In a burette's pump a piston with 17 mm sealing lips delivers 10 ml over a 45 mm stroke, with an error of 30 µl at most, and the user should see bubbles in the tube it runs in. Heights count from the tube's lower end: it stands in a plastic socket of 22.92 mm bore, with a 25.5 mm gland for an O-ring 22 x 2 from 14.7 to 17.4 mm; above that a guard of 23.4 mm bore surrounds it; its mouth must end inside a hood of 26 mm bore that spans 95.5 to 105 mm, and the piston is taken out and put back there for cleaning. Pressure reaches 2.5 bar with water, ethanol, dilute hydrochloric acid or sodium hydroxide, and the tube is steamed at 121 °C. Yearly need: 3,000.

Borosilicate glass is clear, and bears the reagents and the steam. A 17 mm bore has 227 mm², so 45 mm of stroke gives 10.2 ml.

The bore must stay even along the stroke: a change of 0.025 mm in diameter is 2 x 0.025 / 17 = 0.3%, which would use up the whole 30 µl. So the part is cut from drawn precision tube, honed inside and then polished, since honed glass is matt and would hide the bubbles.

Outside it is ground to 23 mm, a press fit of 0.08 mm in the socket, and above the O-ring's groove it is polished clear again. If liquid creeps under the end, 2.5 bar on that ring of 188 mm² pushes the glass up with 47 N. A groove 0.35 mm deep therefore lets the O-ring hold the tube down as well as seal it. The wall under pressure is thinnest there, 2.65 mm, and the hoop stress is 0.25 x 8.5 / 2.65 = 0.8 MPa.

The length of 104 mm puts the mouth 8.5 mm inside the hood. The bore widens over its last 1.5 mm to lead the piston's lips in, and the lower edge is tapered for the socket. The mouth's inner and outer edges have a chamfer of 0.3 mm, since sharp ones could cut a hand when the piston is out for cleaning.

CAD program (FreeCAD, mm):

```python
"""Cylinder."""

import FreeCAD as App
import Part
from FreeCAD import Vector

CYLINDER_FLOOR = 8.5
SOCKET_TOP = 27.5
BORE = 17
CYLINDER_D = 23
CYLINDER_L = 104
MOUTH_CHAMFER = 0.3  # hands meet these edges when the piston is out
SOCKET_LEAD = 1.6
GLAND_TOP = SOCKET_TOP - SOCKET_LEAD
GROOVE_D, GROOVE_AT, GROOVE_W = 22.3, GLAND_TOP - CYLINDER_FLOOR - 2.1, 2.4  # O-ring 22 x 2 seals the glass and holds it down
CYLINDER_OUTSIDE = [(GROOVE_D / 2, 0), (CYLINDER_D / 2, 1), (CYLINDER_D / 2, GROOVE_AT - 0.35), (GROOVE_D / 2, GROOVE_AT), (GROOVE_D / 2, GROOVE_AT + GROOVE_W),
                    (CYLINDER_D / 2, GROOVE_AT + GROOVE_W + 0.35), (CYLINDER_D / 2, CYLINDER_L - MOUTH_CHAMFER), (CYLINDER_D / 2 - MOUTH_CHAMFER, CYLINDER_L)]
CYLINDER_INSIDE = [(BORE / 2, 0), (BORE / 2, CYLINDER_L - 1.5), (BORE / 2 + 0.35, CYLINDER_L - MOUTH_CHAMFER), (BORE / 2 + 0.35 + MOUTH_CHAMFER, CYLINDER_L)]


def outline(*points):
    """A closed face in the XZ plane through (u, v)."""
    corners = [Vector(u, 0, v) for u, v in points]
    return Part.Face(Part.makePolygon(corners + corners[:1]))


cylinder = outline(*CYLINDER_OUTSIDE, *CYLINDER_INSIDE[::-1]).revolve(Vector(0, 0, 0), Vector(0, 0, 1), 360)

result = cylinder
Part.show(result)
```
